The gear on top of our steering sleeve turns a 40 kg gluing unit, endlessly both ways, with 100 N m at up to 55 rpm. Heights are from the sleeve's end face.

The sleeve's head is 93.96 mm across. Its end has six M8 threads on 33 mm radius, every 60 degrees, and a 6 mm dowel hole midway between two of them. A 28 mm shaft passes through the middle.

The pinion has 50 teeth of module 2, each 0.05 mm thinner than nominal. It stands 138 mm from the axis and spans from 9 mm below to 13 mm above. Play at the tool may be 0.2 degrees in all, including a reducer.

The case leaves a well of 184 mm diameter, from 12 mm below to 15 mm above. Within 48 mm radius the room round the shaft goes on to 26 mm above, for screw heads. Outside 70 mm radius it reaches 22 mm below. There a proximity switch, 15 mm below and with its tip at 81.8 mm radius, needs a steel target once a turn.

Grease lubrication; 150 gears a year.

A centre distance of 138 mm with a 50-tooth pinion of module 2 asks for 88 teeth. The force on them is 100/0.088 = 1,136 N. At 20 mm width the root stress is about 1,136/(20 x 2) x 2.2 = 62 MPa, so wear matters more than strength. The gear is therefore hobbed from 31CrMoV9 and nitrided.

The teeth are 0.05 mm thin. With the pinion's that makes 0.1/88 rad, or 0.065 degrees, of the 0.2 allowed.

A recess 94 mm wide and 8 mm deep drops over the sleeve's head and centres the gear; it is ground last, after nitriding. That also lowers the teeth round the sleeve and saves height. The remaining 12 mm web takes six M8 screws and the dowel, and its 44 mm bore clears the shaft.

An 8 mm hole at 77 mm radius holds a spring pin. It hangs below the gear and passes the switch at 0.8 mm.

CAD program (build123d, mm):

```python
"""Ring gear. Its lower face is at z = 0, and the sleeve's end face at z = 8."""

import math
from build123d import *

DOWN = (Align.CENTER, Align.CENTER, Align.MAX)
CUT = Mode.SUBTRACT


def polar(radius, *angles):
    return [(radius * math.cos(math.radians(a)), radius * math.sin(math.radians(a))) for a in angles]


def ring_of(radius, count, first=0):
    return polar(radius, *[first + k * 360 / count for k in range(count)])


EDGE = 0.5
CLEAR = {3: 3.4, 4: 4.5, 5: 5.5, 6: 6.6, 8: 9}
DOWEL = 6
MODULE = 2
RING_TEETH = 88
BACKLASH = 0.05
GEAR_W, GEAR_RECESS, HEAD_D, GEAR_SCREWS, GEAR_DOWEL = 20, 8, 94, ring_of(33, 6), polar(33, 30)
TARGET_AT = polar(77, 90)
TARGET_D = 8
GEAR_OUT, GEAR_IN = [(MODULE * (RING_TEETH + 2), GEAR_W)], [(HEAD_D, GEAR_RECESS), (44, GEAR_W)]


def contour(steps, z=0, way=1):
    """Radii and heights along a row of (diameter, upper end[, chamfer[, its length]]); way is -1 in a bore."""
    points, sizes = [], [None, *[s[0] for s in steps], None]
    for (d, top, *own), below, above in zip(steps, sizes, sizes[2:]):
        r, edge, lead = d / 2, (own or [EDGE])[0], (own or [EDGE])[-1]
        low, high = (d and (other is None or way * (d - other) >= 2 * edge) for other in (below, above))
        points += [(r - way * edge, z), (r, z + lead)] if low else [(r, z)]
        points += [(r, top - lead), (r - way * edge, top)] if high else [(r, top)]
        z = top
    return points


def turned(outside, inside=None, start=0, grooves=(), recesses=()):
    """A body of revolution, with grooves outside and recesses in its bore."""
    with BuildPart() as body:
        with BuildSketch(Plane.XZ):
            Polygon(*contour(outside, start), *contour(inside or [(0, outside[-1][1])], start, -1)[::-1], align=None)
            for d, z, width, side in [(*g, Align.MIN) for g in grooves] + [(*g, Align.MAX) for g in recesses]:
                with Locations((d / 2, z)):
                    Rectangle(8, width, align=(side, Align.MIN), mode=CUT)
        revolve(axis=Axis.Z)
    return body.part


def above(points, z):
    return [Pos(x, y, z) for x, y in points]


def holes(places, d, depth):
    with Locations(*places):
        Cylinder(d / 2, depth, align=DOWN, mode=CUT)


def gear_outline(teeth):
    """Involute teeth, 20 degrees, with rounded roots."""
    pitch = MODULE * teeth / 2
    base, root, tip = pitch * math.cos(math.radians(20)), pitch - 1.25 * MODULE, pitch + MODULE
    involute = lambda r: math.sqrt(r * r - base * base) / base - math.acos(base / r)
    half = lambda r: math.degrees((math.pi * MODULE / 2 - BACKLASH) / (2 * pitch) + involute(pitch) - involute(r))
    flank, step = (root + 0.4 * MODULE, pitch, tip), 360 / teeth
    with BuildSketch() as outline:
        with BuildLine():
            for k in range(teeth):
                rise, fall = ([polar(r, k * step + side * half(r))[0] for r in flank] for side in (-1, 1))
                ThreePointArc(*rise)
                ThreePointArc(rise[2], *polar(tip, k * step), fall[2])
                ThreePointArc(*fall)
                ThreePointArc(fall[0], *polar(root, (k + 0.5) * step), *polar(flank[0], (k + 1) * step - half(flank[0])))
        make_face()
    return outline.sketch


with BuildPart() as gear:
    add(turned(GEAR_OUT, GEAR_IN))
    extrude(gear_outline(RING_TEETH), amount=GEAR_W, mode=Mode.INTERSECT)
    holes(above(GEAR_SCREWS, GEAR_W), CLEAR[8], GEAR_W)
    holes(above(GEAR_DOWEL, GEAR_W), DOWEL, GEAR_W)
    holes(above(TARGET_AT, GEAR_W), TARGET_D, GEAR_W)

result = gear.part
```
